Three of these in each tapping chuck pass the torque from the body to 7 mm balls that roll along the chuck's axis, so 4,500 are needed a year. Each sits in a radial window in the body, 10.3 mm along the axis and 9.8 mm wide with 3.2 mm corner radii, and must be able to turn about the chuck's axis by one degree each way before it meets the wall. Radii from that axis: the ball's centre is at 9.3 mm, a moving journal ends at 9.5 mm, and a hardened sleeve closes the window at 15 mm. At the chuck's full 42 Nm the ball pushes with up to 1,500 N sideways and about as much outward. It rolls 0.25 mm each way, in grease, and there must be no slack.

Rolling contact at this load calls for a through-hard bearing steel, so I choose 100Cr6: turned from bar to 10 mm across, milled, hardened and ground.

The ball runs in a gothic arch of 3.7 mm radius, straight for 0.5 mm each way with round ends. A relief along its floor lets the formed grinding point finish both flanks. 1.8 mm of steel remains between relief and crown.

The crown has a radius of 15.01 mm, 0.01 mm more than the radius of the sleeve's bore, so the sleeve springs a little and the ball never lies loose.

If the flanks were parallel, they would meet the window on an edge after the one-degree turn. I incline each by one degree, from 4.73 mm off centre at the underside to 4.65 mm at the crown's edge, so it lands flat. The underside is at 9.6 mm radius and clears the journal by 0.1 mm.

The part in build123d (millimetres):

```python
"""Track shoe."""

from math import cos, radians, sin, tan
from build123d import *

SLEEVE_BORE = 30
TWIST = 1
DRIVE_BALL = 7
DRIVE_BALL_R = 9.3
TRACK_R, TRACK_ANGLE, TRACK_RUN = 3.7, 45, 0.5
TRACK_RELIEF_D, TRACK_RELIEF_DEPTH = 4, 3.9  # run-out for the grinding point along a track's floor, below the ball's centre
SHOE_D, SHOE_AT, SHOE_PRELOAD = 10, 9.6, 0.01  # balls are picked to spring the sleeve by this, so they never lie loose
WINDOW_W = 9.8
CROWN_R = SLEEVE_BORE / 2 + SHOE_PRELOAD
TRACK_SIDE, TRACK_LIFT = ((TRACK_R - DRIVE_BALL / 2) * f(radians(TRACK_ANGLE)) for f in (cos, sin))


def shoe_y(r):
    """A shoe's flank, r from the axis: twisted to its stop, it lies flat on the window's wall."""
    return WINDOW_W / 2 - r * tan(radians(TWIST))


def track_cutter():
    """A ball track round a ball at the origin, open toward +z: two arcs and a relief in its floor, straight along x, with round ends."""
    with BuildPart() as track:
        with BuildSketch(Plane.YZ) as section:
            with Locations((-TRACK_SIDE, TRACK_LIFT)):
                Circle(TRACK_R)
            with Locations((TRACK_SIDE, TRACK_LIFT)):
                Circle(TRACK_R, mode=Mode.INTERSECT)
            with Locations((0, TRACK_LIFT)):
                Rectangle(2 * (TRACK_R - TRACK_SIDE), TRACK_R, align=(Align.CENTER, Align.MIN))
            with Locations((0, TRACK_RELIEF_D / 2 - TRACK_RELIEF_DEPTH)):
                Circle(TRACK_RELIEF_D / 2)
        extrude(amount=TRACK_RUN, both=True)
        end = revolve(split(section.sketch, Plane.XZ, Keep.BOTTOM, mode=Mode.PRIVATE), Axis.Z, 180, mode=Mode.PRIVATE)
        add([Pos(-TRACK_RUN, 0, 0) * end, Pos(TRACK_RUN, 0, 0) * Rot(0, 0, 180) * end])
    return track.part


with BuildPart() as shoe:  # z runs outward from the chuck's axis, x along it
    with BuildSketch(Plane.YZ):
        Polygon(*[(side * shoe_y(r), r) for side in (1, -1) for r in (SHOE_AT, CROWN_R + 1)[::side]], align=None)
        Circle(CROWN_R, mode=Mode.INTERSECT)
    extrude(amount=SHOE_D, both=True)
    Cylinder(SHOE_D / 2, 4 * CROWN_R, mode=Mode.INTERSECT)
    with Locations((0, 0, DRIVE_BALL_R)):
        add(track_cutter(), rotation=(180, 0, 0), mode=Mode.SUBTRACT)

result = shoe.part
```
